This plate closes the underside of a spray drone's rear frame and ties its members together. Datum: aircraft centre, x forward, y left, mm.

- M5 bolts through the arm boxes: (-263.2, ±66.3), (-235, ±76.5), (-276.2, ±102), (-248, ±112.2). Webs: (-280.9, ±56.1). Tail box: (-285, 0), (-395, 0). Beams, 30 wide: x = -241, -210 and -166 at y = ±155.
- Leg flanges bolt up under the beams and reach forward to x = -158. A battery tray starts at -150.
- The battery passes through this level, its rear face at -192, half width 118.
- M4 cover screws are driven from below at (-212, ±30) and (-412, ±60). Two 6.35 mm aerial sockets sit at (-209, ±95).
- The cover's inside is 174 half wide as far back as x = -265, then narrows to about 84 at -438.

Each arm's lift gives 165 N m, shared with an upper plate 52 mm away. The bay gets wet and must drain. 40 a year.

The arm moment becomes an in-plane force of 165/0.052 = 3.2 kN. Even through a strip only 60 mm wide, 2 mm sheet sees 27 MPa, so I use 2 mm 6061-T6, laser-cut flat and anodised. One cut makes the outline and all the holes, and no tool is needed for 40 plates.

The front edge stops at x = -198, 6 mm behind the battery. Two tabs run on under the beams to -154, so each leg flange seats on sheet along its whole length. The sides taper with the cover, from 170 half width to 80 at x = -436.

The eighteen frame holes are 5.5 mm. Four 12 mm holes let the 7 mm heads of the cover screws and their key through. Two 6.5 mm holes take the aerial sockets. A 56 mm hole in each side bay, at (-342, ±68), drains the water and still leaves about 26 mm of sheet to the sloping edge.

The part in build123d (millimetres):

```python
"""Rear lower deck."""

import math
from build123d import *

CLEAR = {3: 3.4, 4: 4.5, 5: 5.5, 6: 6.6}  # clearance holes
CLINCH_D = 5.4
ARM_Z = 530
FRONT_FOLD = (450, 290)
FRONT_SWEEP = 18
REAR_FOLD = (-325, 280)
REAR_SWEEP = -20
BOND = 0.1  # glue line
BOX = 50
DECK_T = 2
BEAM_W = 30
BEAM_Y = 155
BEAM_END_BOLTS = (-241, 310)
WEB_W, WEB_L = 20, 66
FRAME_X = 32  # middle of the legs
FRONT_DECK = [(256, 140, 3), (218, 140, 4), (218, 170, 4), (338, 170, 10), (457, 91, 10)]  # half outline: x, y, radius
REAR_DECK = [(-198, 140, 3), (-154, 140, 4), (-154, 170, 4), (-262, 170, 10), (-436, 80, 10)]
WINDOW_XS, WINDOW_SIZES = (357, -236), ((20, 132), (20, 112))  # cable windows in the upper decks, front and rear
ACCESS_D, BELLY_HOLE, DRAIN_D, DRAINS = 12, (338, 40), 56, ((306, 80), (-342, 68))
STUB_BOLTS = (-222, -184)
STUB_GAUGE = 15
ROOT_X = 375
TAIL_STUB_BOLT = -90
BUSH_BOLT = 20
LEG_TOP_X = 220
SOCKET_BOLT = 22
BEAM_BOLTS = [FRAME_X + end * LEG_TOP_X + side * SOCKET_BOLT for end in (-1, 1) for side in (-1, 1)]
NOSE_BOSSES, TAIL_BOSSES = [(335, 152), (445, 62)], [(-212, 30), (-412, 60)]
BOARD_HOLES = (48, 138)
BOARD_XS = (299, -294)
STANDOFF_D = 4.2
DAMPER_X = 416
DAMPERS = (56, 88)
AERIAL_AT = (-209, 95)
GNSS_XS = (398, -350)
GNSS_POST_Y = 58
BOOM_SCREWS = [(425, 34), (447, 34)]
PUMP_X = 314
PUMP_POSTS = [(56, 0), (-42, 52), (-42, -52)]
CUT = Mode.SUBTRACT


def both(spots):
    """Each spot and its mirror image across the aircraft."""
    return [(x, side * y) for x, y in spots for side in (-1, 1)]


def grid(dx, dy, x=0):
    return both([(x - dx / 2, dy / 2), (x + dx / 2, dy / 2)])


def whole(half):
    """A plan outline from its left half."""
    return half + [(x, -y, r) for x, y, r in half[::-1]]


def rounded(before, at, after, r):
    """Start, middle and end of the arc that rounds a corner."""
    a, b = (before - at).normalized(), (after - at).normalized()
    half = math.acos(a.dot(b)) / 2
    return [at + a * r / math.tan(half), at + (a + b).normalized() * (r / math.sin(half) - r), at + b * r / math.tan(half)] if r else [at]


def outline(corners, plane=Plane.XY):
    """A sketch through corners (u, v) or (u, v, radius)."""
    ends = [rounded(Vector(before[:2]), Vector(corner[:2]), Vector(after[:2]), sum(corner[2:])) for before, corner, after in zip(corners[-1:] + corners, corners, corners[1:] + corners[:1])]
    with BuildSketch(plane) as sketch:
        with BuildLine():
            for this, following in zip(ends, ends[1:] + ends[:1]):
                if len(this) == 3:
                    ThreePointArc(*this)
                Line(this[-1], following[0])
        make_face()
    return sketch.sketch


def rod(d, start, end, spots=((0, 0),), axis="z", mode=Mode.ADD):
    """Cylinders along an axis; spots give the other two coordinates."""
    k = "xyz".index(axis)
    with Locations(*[(*spot[:k], (start + end) / 2, *spot[k:]) for spot in spots]):
        Cylinder(d / 2, abs(end - start), rotation=[(0, 90, 0), (90, 0, 0), (0, 0, 0)][k], mode=mode)


def hole(d, start, end, spots=((0, 0),), axis="z"):
    rod(d, start, end, spots, axis, CUT)


def slab(length, width, radius, low, high, at=(0, 0), mode=Mode.ADD):
    with BuildSketch(Plane.XY.offset(low)) as sketch:
        with Locations(at):
            RectangleRounded(length, width, radius)
    extrude(sketch.sketch, high - low, mode=mode)


def fold_frame(pivot, sweep, side):
    """The fork's frame. Two of the four forks lie upside down, so that all fold toward the tank."""
    hand = side if sweep > 0 else -side
    return Pos(pivot[0], side * pivot[1], ARM_Z) * Rot(0, 0, side * (90 - sweep)) * Rot(0 if hand > 0 else 180, 0, 0)


def stub_bolts(pivot, sweep):
    return [tuple((fold_frame(pivot, sweep, side) * Pos(x, y)).position)[:2] for side in (-1, 1) for x, y in both([(s, STUB_GAUGE) for s in STUB_BOLTS])]


def beside_stub(pivot, sweep, y, ahead):
    """x of a line that runs beside a left stub's axis."""
    return pivot[0] + (y - pivot[1]) * math.tan(math.radians(sweep)) + ahead / math.cos(math.radians(sweep))


def web_frames(front):
    """Webs join each arm's stub to the nose or tail stub, and the beams to the front stubs."""
    pivot, sweep, end = (FRONT_FOLD, FRONT_SWEEP, 1) if front else (REAR_FOLD, REAR_SWEEP, -1)
    inner, outer, frames = BOX / 2 + BOND, BEAM_Y - (BEAM_W + WEB_W) / 2 - BOND, []
    for side in (-1, 1):
        frames.append(Pos(beside_stub(pivot, sweep, inner, end * (inner + WEB_W / 2)), side * inner, ARM_Z) * Rot(*fold_frame(pivot, sweep, side).orientation))
        if front:
            frames.append(Pos(beside_stub(pivot, sweep, outer, -inner), side * outer, ARM_Z) * Rot(0, 0, 180) * Rot(180 * (side > 0), 0, 0))
    return frames


def deck_bolts(front):
    """The bolts with nuts that pass through both decks."""
    spots = stub_bolts(FRONT_FOLD, FRONT_SWEEP) if front else stub_bolts(REAR_FOLD, REAR_SWEEP)
    spots += [(ROOT_X + BUSH_BOLT, 0)] if front else [(-ROOT_X - x, 0) for x in (BUSH_BOLT, TAIL_STUB_BOLT)]
    return spots + both([(BEAM_END_BOLTS[front], BEAM_Y)]) + [point(web, WEB_L / 2)[:2] for web in web_frames(front)]


def standoff_spots(front):
    return grid(*BOARD_HOLES, BOARD_XS[not front]) + both([(GNSS_XS[not front], GNSS_POST_Y)])


def point(frame, x=0, y=0, z=0):
    return tuple((frame * Pos(x, y, z)).position)


front = False
upper = False

posts = [(PUMP_X + x, y) for x, y in PUMP_POSTS]
with BuildPart() as deck:
    extrude(outline(whole(FRONT_DECK if front else REAR_DECK)), DECK_T, dir=(0, 0, 1))
    hole(CLEAR[5], 0, DECK_T, deck_bolts(front) + both([(x, BEAM_Y) for x in BEAM_BOLTS if (x > 0) == front]))
    hole(CLEAR[4] if upper else ACCESS_D, 0, DECK_T, both(NOSE_BOSSES if front else TAIL_BOSSES))  # cover screws, driven through the lower deck
    if upper:
        slab(*WINDOW_SIZES[not front], 8, 0, DECK_T, (WINDOW_XS[not front], 0), CUT)
        hole(STANDOFF_D, 0, DECK_T, standoff_spots(front))
    else:
        hole(DRAIN_D, 0, DECK_T, both([DRAINS[not front]]))
    if upper and front:
        hole(CLEAR[5], 0, DECK_T, posts[1:])
        hole(CLEAR[4], 0, DECK_T, grid(*DAMPERS, DAMPER_X))
    elif front:
        hole(BELLY_HOLE[1], 0, DECK_T, [(BELLY_HOLE[0], 0)])  # leads of pump and sensors
        hole(CLEAR[5], 0, DECK_T, posts)
        hole(CLINCH_D, 0, DECK_T, both(BOOM_SCREWS))
    elif not upper:
        hole(6.5, 0, DECK_T, both([AERIAL_AT]))  # SMA bulkhead sockets

result = deck.part
```
